Needed 40 times a year, this part joins a robot's horizontal arm, a 150 mm square steel tube, to the head plate that carries the vertical axis. From the tube's centre, the head plate has M10 threads at ±89 mm across and ±55 mm in height. It has 10 mm dowel holes at -89, +22 and +89, -22. Its milled recess is 204 x 152 mm.

The screws come from the arm's side. A 12 mm round switch passes through the joint at -89, -13. A hard stop with the vertical arm down twists the joint by about 2 kN m or bends it by 1 kN m. The head must sit square to the arm's rails and return to the same place after removal.

The joint needs a flat, square face wider than the tube, so that screws can pass beside it. I laser-cut a 202 x 150 mm plate from 18 mm S235 and weld it to the tube. Its face is milled square to the rail seats afterwards, down to a thickness of 15 mm, because welding would leave it tilted.

The screws stand 14 mm from the tube's side, which leaves 6 mm beside a 16 mm M10 head. In the bending case each of two screws pulls 1 / 0.11 / 2 = 4.5 kN, far below an M10's preload. Friction under the four screws carries most of the twist, and the dowels take the rest.

The two dowel holes are reamed through, with a lead-in on the face, and bring the head back to its place. An open notch, 22 mm deep and 18 mm high, lets the switch pass with 3 mm above and below. The outline leaves 1 mm all round in the recess.

The model, in build123d:

```python
"""Arm flange."""

from collections import namedtuple
from functools import cache
from build123d import *

X, Y, Z = Vector(1, 0, 0), Vector(0, 1, 0), Vector(0, 0, 1)
SIDES = (-1, 1)
CLEARANCE = {3: 3.4, 4: 4.5, 5: 5.5, 6: 6.6, 8: 9, 10: 11, 14: 15.5}
LEAD_IN = 0.5
AXIS_DOWEL_D = 10
Guide = namedtuple("Guide", "width tall waist pitch screw sink height gap block_w block_l steel_l along across deep")
GUIDE_30 = Guide(28, 26, 20.5, 80, 8, 12, 45, 6, 60, 97, 70, 40, 40, 12)
GUIDE_25 = Guide(23, 22, 16.6, 60, 6, 9, 40, 5.5, 48, 84, 58, 35, 35, 8)
SEAT = 1
PLATE = 15
TUBE = 150
TUBE_R = 8
SENSOR_D = 12
DECK_Z = 620
BEAM_PAD_T = 15
TRAVERSE_RAIL_Z = DECK_Z + BEAM_PAD_T - SEAT
CARRIAGE_Z = TRAVERSE_RAIL_Z + GUIDE_30.height - SEAT
CARRIAGE_TOP = CARRIAGE_Z + PLATE
CHEEK_H = 71
SADDLE_Z = CARRIAGE_TOP + CHEEK_H - SEAT
SADDLE_TOP = SADDLE_Z + PLATE
CROSS_RAIL_Z = SADDLE_TOP - SEAT + GUIDE_25.height
ARM_PAD_T = 12
ARM_Z = CROSS_RAIL_Z + ARM_PAD_T - SEAT
ARM_AXIS = ARM_Z + TUBE / 2
ARM_FLANGE_W, HEAD_SCREW_Y = 202, 89  # the screws go in from behind, beside the tube
HEAD_SCREWS, HEAD_DOWELS = [(j * HEAD_SCREW_Y, k * 55) for j in SIDES for k in SIDES], [(j * HEAD_SCREW_Y, -j * 22) for j in SIDES]
ARM_UP_Z = 890
LOW = (Align.CENTER, Align.CENTER, Align.MIN)


def on(point, way=Z, x=None):
    """The place at a point whose z points along `way`."""
    return Location(Plane(origin=point, x_dir=x or (Y if abs(way.X) > 0.9 else X), z_dir=way))


def boss(points, way, d, length, mode=Mode.ADD):
    with Locations(*[on(p, way) for p in points]):
        Cylinder(d / 2, length, align=LOW, mode=mode)


def drill(points, way, d, depth):
    boss(points, way, d, depth, Mode.SUBTRACT)


def lead_in(point, way, d, size=LEAD_IN):
    with Locations(on(point, way)):
        Cone(d / 2 + size, d / 2, size, align=LOW, mode=Mode.SUBTRACT)


def dowel_hole(points, way, d, depth):
    """A reamed hole with its lead-in."""
    drill(points, way, d, depth)
    for point in points:
        lead_in(point, way, d)


def rounded(length, width, radius, centre=(0, 0), plane=Plane.XY):
    with BuildSketch(plane) as sketch:
        with Locations(centre):
            RectangleRounded(length, width, radius)
    return sketch.sketch


@cache
def make_arm_flange():
    with BuildPart() as flange:
        extrude(rounded(ARM_FLANGE_W, TUBE, TUBE_R, plane=Plane.YZ), PLATE)
        extrude(rounded(2 * SENSOR_D + 20, SENSOR_D + 6, 6, (-ARM_FLANGE_W / 2, ARM_UP_Z - ARM_AXIS), Plane.YZ), PLATE, mode=Mode.SUBTRACT)  # the arm-up switch passes here
        drill([(0, y, z) for y, z in HEAD_SCREWS], X, CLEARANCE[10], PLATE)
        dowel_hole([(PLATE, y, z) for y, z in HEAD_DOWELS], -X, AXIS_DOWEL_D, PLATE)
    return flange.part


result = make_arm_flange()
```
